The camera head of a cable-flown dolly hangs and turns on a spindle in two angular-contact bearings, 40 × 62 × 12 mm, and this piece holds their outer rings. It stands on a flat member, held by four M5 screws from below on a 73 mm circle at 30°, 150°, 210° and 330°, with a 46 mm spindle neck passing through, and a 4 mm plate with a 57 mm opening lies on top, held by four M4 screws on the same circle at 60°, 120°, 240° and 300°. The head pulls down with 390 N and tips the spindle with 47 N·m; ten are needed a year.

Both bearings must share one axis, so their seat is a single 62 mm bore, turned in one setting from 6061-T6 bar.

The housing is 36 mm high. A 3 mm lip at the foot carries the outer rings, and the plate above closes the bore over them. Between the two bearings 9 mm remains for a spacer, so their centres are 21 mm apart. The 47 N·m then gives 47 / 0.021 = 2.2 kN on each, or 3 MPa on the bore. The lip's 56 mm opening clears the spindle neck by 5 mm all round.

An outside diameter of 84 mm leaves an 11 mm wall. The screw circle runs down its middle, so an M5 thread has 3 mm of metal on each side. The M5 threads go 15 mm up from the foot and the M4 threads 12 mm down from the top, at different angles.

The model, in FreeCAD:

```python
"""Pan housing."""

import math
import FreeCAD as App
import Part
from FreeCAD import Vector

LEAD_IN = 0.5
PAN_OD = 62
HOUSING_D = 84
HOUSING_H = 36
HOUSING_LIP = 3
HOUSING_PCD = 73
HOUSING_FEET, HOUSING_HEADS = (30, 150, 210, 330), (60, 120, 240, 300)
Z = Vector(0, 0, 1)


def polar(radius, angles, z=0):
    return [Vector(radius * math.cos(math.radians(a)), radius * math.sin(math.radians(a)), z) for a in angles]


def holes(d, depth, out, mouths):
    return [Part.makeCylinder(d / 2, depth, m, out * -1) for m in mouths]


def half_section(steps):
    """(radius, z) corners of a turned piece, from (diameter, z) or (diameter, z, chamfer)."""
    corners = [Vector(s[0] / 2, 0, s[1]) for s in steps]
    points = []
    for k, (step, here) in enumerate(zip(steps, corners)):
        neighbours = (corners[k - 1], corners[(k + 1) % len(corners)])
        points += [here + (n - here).normalize() * step[2] for n in neighbours] if len(step) > 2 else [here]
    return points


def turned(steps):
    points = half_section(steps)
    section = Part.Face(Part.makePolygon(points + points[:1]))
    return section.revolve(Vector(0, 0, 0), Z, 360)


HOUSING = [(PAN_OD - 6, 0, LEAD_IN), (HOUSING_D, 0, LEAD_IN), (HOUSING_D, HOUSING_H, LEAD_IN),
    (PAN_OD, HOUSING_H, LEAD_IN), (PAN_OD, HOUSING_LIP), (PAN_OD - 6, HOUSING_LIP)]

housing = turned(HOUSING)
housing = housing.cut(holes(5, 15, Z * -1, polar(HOUSING_PCD / 2, HOUSING_FEET)))
housing = housing.cut(holes(4, 12, Z, polar(HOUSING_PCD / 2, HOUSING_HEADS, HOUSING_H)))

result = housing
Part.show(result)
```
